Behind the suction mouth of a floor robot a soft lip gathers dust. This part clamps the lip to the underside. Datum: robot centre at the underside; x right, y rearward, heights toward the floor, which is 8 mm away.

**Requirements**
- Chassis recess: floor at −1.2, rear edge at y −11.3; its arms run forward beside the mouth to x ±62, y −35.7. Behind it and along the outer edges of its arms the underside rises to +0.8, on a slope 3.5 mm wide.
- Five holes for 2.2 mm screws (heads 4.2 across, 1.8 high): (0, −14.7), (±29.5, −14.7), (±53.3, −32.3). Each lies in a 7.3 mm counterbore, 1 mm deep.
- The lip is 1.2 mm thick. Its rear face is at y −19.6 for x ±36.5, then follows each arm for 16 mm. Its foot is 0.8 mm thick and reaches back to y −17.2 within x ±34.5.
- Drag: up to 9 N rearward.
- It must not catch on rugs or trims, and stands out 1 mm at most.
- 60,000 a year.

The carrier is a shallow bracket shape: a bar behind the mouth and two arms that run forward and outward, so the lip funnels dust inward. Injection-moulded ABS gives this outline and the rebate for the lip in one shot.

The plate is 2 mm thick and stands 0.8 mm out of the underside. A rebate 0.8 mm deep on its hidden face traps the lip's foot against the chassis. That holds its straight part without glue, and a worn lip can be changed. A rebate that served only the straight part would leave the lip's two wings, 16 mm long, free to pull out of the recess. So it runs on round both knees and along the front edge of each arm for 16 mm, 2.5 mm wide and 0.8 mm deep. The brief's lip has a foot only behind its straight part. The lip's designer is asked to run that foot on round the knees and along both wings, 2.4 mm wide and 0.8 mm thick; without it the wings stay loose.

A screw head 1.8 mm high would leave almost nothing under it in a 2 mm plate. Round bosses, 7 mm across and 1 mm deep, drop into the chassis counterbores, so each head lies flush on 1.2 mm of plastic. Five screws clamp it against 9 N of drag, backed by the bosses.

The front ends of the arms are cut to 30° ramps, which ride up a rug's edge. When the robot backs up, the rug meets the chassis's slope first, not the plate's square rear edge.

CAD program (CadQuery, mm):

```python
"""Scraper carrier. x, y and the way of z are the brief's, but the underside lies at z = 70 (SOLE), not at 0."""

import math
import cadquery as cq

SMALL_CLEAR = 2.4
SMALL_HEAD = 4.6
BODY_R = 150.0
SOLE = 70.0
CARRIER = [(38.5, -11.5), (61.5, -35.5), (50.0, -35.5), (36.5, -19.6)]
CARRIER_Z = 68.8
CARRIER_TOP = 70.8
CARRIER_RAMP = 30.0
CARRIER_SEAT, CARRIER_BOSS = 69.0, (7.0, 1.0)  # the heads of its screws lie flush
CARRIER_SCREWS = [(0.0, -14.7), (29.5, -14.7), (-29.5, -14.7), (53.3, -32.3), (-53.3, -32.3)]
BLADE_FOOT = 0.8
BLADE_WING = 16.0


def polar(r, angle, about=(0.0, 0.0)):
    return (about[0] + r * math.cos(math.radians(angle)), about[1] + r * math.sin(math.radians(angle)))


def lean(height, angle):
    return height * math.tan(math.radians(angle))


def discs(d, places, z0, z1):
    return cq.Workplane("XY", origin=(0, 0, z0)).pushPoints(places).circle(d / 2).extrude(z1 - z0)


def symmetric(half):
    return half + [(-x, y) for x, y in reversed(half)]


def prism(points, z0, z1):
    return cq.Workplane("XY", origin=(0, 0, z0)).polyline(points).close().extrude(z1 - z0)


BLADE_Y = CARRIER[3][1]
WING_TURN = math.degrees(math.atan2(CARRIER[2][1] - CARRIER[3][1], CARRIER[2][0] - CARRIER[3][0]))


def carrier_outline(z0, z1):
    return prism(symmetric(CARRIER), z0, z1).edges("|Z").fillet(1.0)


def blade_foot(grow):
    """It runs behind the lip's straight part, and on round the knees along both wings."""
    knee, width = CARRIER[3], 2.4 + grow
    end = polar(BLADE_WING + grow, WING_TURN, knee)
    rear_knee = (knee[0] + lean(width, -WING_TURN / 2), BLADE_Y + width)
    front_knee = (knee[0] - lean(0.5, -WING_TURN / 2), BLADE_Y - 0.5)
    band = symmetric([rear_knee, polar(width, WING_TURN + 90, end), polar(0.5, WING_TURN - 90, end), front_knee])
    z0, z1 = CARRIER_Z, CARRIER_Z + BLADE_FOOT
    return prism(band, z0, z1).cut(discs(CARRIER_BOSS[0] + 0.4 - 2 * grow, CARRIER_SCREWS, z0, z1))


tip, run = CARRIER[1][1], lean(CARRIER_TOP - SOLE, 90 - CARRIER_RAMP)
boss_z = CARRIER_Z - CARRIER_BOSS[1]
bosses = discs(CARRIER_BOSS[0], CARRIER_SCREWS, boss_z, CARRIER_Z).intersect(carrier_outline(boss_z, CARRIER_Z))

body = (
    carrier_outline(CARRIER_Z, CARRIER_TOP)
    .union(bosses)
    .cut(blade_foot(0.1))
    .faces(">Z")
    .workplane(origin=(0, 0, CARRIER_TOP))
    .pushPoints(CARRIER_SCREWS)
    .cboreHole(SMALL_CLEAR, SMALL_HEAD - 0.2, CARRIER_TOP - CARRIER_SEAT)
)

# Its front ends ride up a sill
sill = (
    cq.Workplane("YZ")
    .polyline([(tip, SOLE), (tip + run, CARRIER_TOP), (tip, CARRIER_TOP)])
    .close()
    .extrude(BODY_R, both=True)
)

result = body.cut(sill)
```
